- Needed: 200 a year, two in each welding cell.
- It joins a robot's pedestal to the cell's deck and spreads the robot's load.
- Datum: the robot's vertical axis on the deck's top face; x along the cell.
- Above: a square tube, 250 mm outside with an 8 mm wall, centred on the datum and welded on.
- Below: deck plate 7.94 mm thick. One seam runs along x through the datum, another crosses at 120 mm from it. Two cross beams, 55 mm wide, lie under the deck with their middles at x = ±120.
- Loads: 2.1 kN of weight, 1,500 N m of tilting moment and 1,100 N m of twist about the vertical, all reversing.
- Indoors, with weld spatter; painted with the base.

The deck is thin and has seams under the pedestal, so the load has to reach the beams. A plain S235 plate of 500 x 550 mm and 12.7 mm thick does this. It is plasma cut, with 5 mm corner radii, and needs no machining because both of its joints are welds.

The 500 mm length passes both beams by about 100 mm each. The 550 mm width puts 275 mm on each side of the lengthwise seam.

The plate stands out most in y, 150 mm past the tube. There the tilting moment gives 1,500 / 0.55 = 2.7 kN at the edge, and half the weight brings that to about 3.8 kN. If only the tube's 250 mm width resists, the stress is 3,800 x 150 / (250 x 12.7² / 6) = 85 MPa, well inside S235's yield.

The model, in FreeCAD:

```python
"""Pedestal foot."""

import FreeCAD as App
import Part
from FreeCAD import Vector

T13 = 12.7
PEDESTAL_FOOT = (500, 550)


def centred(w, h, t, r):
    """A plate centred on the origin, its upright edges rounded."""
    plate = Part.makeBox(w, h, t, Vector(-w / 2, -h / 2, 0))
    upright = [
        e for e in plate.Edges
        if e.BoundBox.XLength < 1e-6 and e.BoundBox.YLength < 1e-6
    ]
    return plate.makeFillet(r, upright)


result = centred(*PEDESTAL_FOOT, T13, 5)
Part.show(result)
```
